A battery pack slides past five sprung bronze leaves, which this block must hold and insulate in a robot's tunnel roof and in two charging bays, 300 a year. Taking the pack's flat face as datum and the middle leaf's crest as centre, the leaves lie 12 mm apart and are 7 mm wide, press with 4.5 N each when their crests touch the pack, have flat roots 9 mm from it with an M3 screw and a ring terminal at x = -27.7, and need room for their tips out to x = 20; the pack slides along x. Screw holes for M3 await at x = 0, y = ±36 in a 2 mm roof sheet and in a 12 mm floor plate. Both have a window of 82.6 x 62.6 mm with 4 mm corner radii, its long side along x, centred on the middle crest, and beyond its two ends in y a seat that faces away from the pack, 9 mm from it. In the floor plate this seat lies in a pocket 82.6 mm square, with the same centre and corner radii, which a closing sheet shuts 13 mm from the pack.

Five slots, recesses and screw seats in an insulating body suit printing in PA12 powder. All three places take the same part.

Its face stays 3 mm from the pack, so only the leaves touch. The closing sheet at 13 mm then sets the thickness at 10 mm. The body is 82 x 62 mm. Behind it a 4 mm flange widens to 82 mm across the leaves and takes the countersunk screws at ±36, outside the outer slots. It only has to hold 5 x 4.5 = 22.5 N.

The slots are 7.6 mm wide. Each leaf has 0.3 mm a side, and ribs of 4.4 mm stand between poles. They run to x = 20, so a pressed leaf can lengthen.

From behind, recesses 4 mm deep seat the roots 6 mm below the face. Each has a 3.9 mm hole for a brass insert, because the screws also clamp the current path and should not bear on plastic threads. Deeper channels take the terminals' barrels. The face has a 1 mm chamfer toward the passing pack.

The part in OpenSCAD (millimetres):

```openscad
// Contact block. Its face is z = 0; the leaves are screwed to brass inserts from behind and stand out through it.

$fn = 96;
eps = 0.01;

STRIP_PITCH = 12;
POLES = ["plus", "minus", "signal", "minus", "plus"];  // alike from both sides, so that a pack works either way round
STRIP_YS = [for (k = [0 : len(POLES) - 1]) (k - 2) * STRIP_PITCH];
CONTACT = [82, 62];
CONTACT_FLANGE = 82;
CONTACT_H = 10;
CONTACT_FOOT = 4;
CONTACT_R = 4;
CONTACT_SCREW_Y = 36;
CONTACT_CHAMFER = 1;
LEAF_W = 7;  // 4.5 N each; plus and minus have two leaves each, signal one
LEAF_T = 0.6;
LEAF_R = 4;
LEAF_ANGLE = 25;  // a free leaf's tip lies behind the block's face, so a pack meets a slope from either end
LEAF_ROOT = 11;
LEAF_TIP = 15;
LEAF_OUT = 3;
LEAF_SEAT = 6;
BARREL_FLOOR = 3;  // of the channel that takes a ring terminal's barrel
INSERT_L = 4;  // M3 heat-set insert
SMALL_INSERT_HOLE = 3.9;
SCREW = 3;
CLEAR = 3.4;
SINK = 2.24;  // ISO 10642 head, in diameters

LEAF_RISE = (LEAF_OUT + LEAF_SEAT - (2 * LEAF_R + LEAF_T) * (1 - cos(LEAF_ANGLE))) / sin(LEAF_ANGLE);
LEAF_START = -LEAF_ROOT - (2 * LEAF_R + LEAF_T) * sin(LEAF_ANGLE) - LEAF_RISE * cos(LEAF_ANGLE);
LEAF_SCREW = LEAF_START + 4.5;

module box_between(xs, ys, zs) {
    translate([xs[0], ys[0], zs[0]])
        cube([xs[1] - xs[0], ys[1] - ys[0], zs[1] - zs[0]]);
}

// A plate with rounded corners that stands on z = 0, its upper edge chamfered by c.
module rounded_plate(size, h, r, c = 0) {
    hull()
        for (x = [-1, 1], y = [-1, 1])
            translate([x * (size[0] / 2 - r), y * (size[1] / 2 - r), 0]) {
                cylinder(r = r, h = h - c);
                if (c > 0)
                    translate([0, 0, h - c])
                        cylinder(r1 = r, r2 = r - c, h = c);
            }
}

module leaf_cutout(y) {
    ys = [y - LEAF_W / 2 - 0.3, y + LEAF_W / 2 + 0.3];
    back = -CONTACT_H - eps;
    side = -CONTACT[0] / 2 - eps;

    box_between([LEAF_START + LEAF_ROOT - 0.5, LEAF_TIP + 5], ys, [back, eps]);
    box_between([side, 0], ys, [back, -LEAF_SEAT]);
    box_between([side, LEAF_START - 1], ys, [back, -BARREL_FLOOR]);
    translate([LEAF_SCREW, y, -LEAF_SEAT - eps])
        cylinder(d = SMALL_INSERT_HOLE, h = INSERT_L + 0.8 + eps);
}

// A countersunk hole from z = 0 upwards, with a 90 degree head.
module countersunk_hole(d, head_d, depth) {
    translate([0, 0, -eps]) {
        cylinder(d = d, h = depth + 2 * eps);
        cylinder(r1 = head_d / 2 + eps, r2 = d / 2, h = (head_d - d) / 2 + eps);
    }
}

difference() {
    translate([0, 0, -CONTACT_H]) {
        rounded_plate(CONTACT, CONTACT_H, CONTACT_R, CONTACT_CHAMFER);
        rounded_plate([CONTACT[0], CONTACT_FLANGE], CONTACT_FOOT, CONTACT_R);
    }
    for (y = STRIP_YS)
        leaf_cutout(y);
    for (y = [-CONTACT_SCREW_Y, CONTACT_SCREW_Y])
        translate([0, y, -CONTACT_H])
            countersunk_hole(CLEAR, SINK * SCREW, CONTACT_FOOT);
}
```
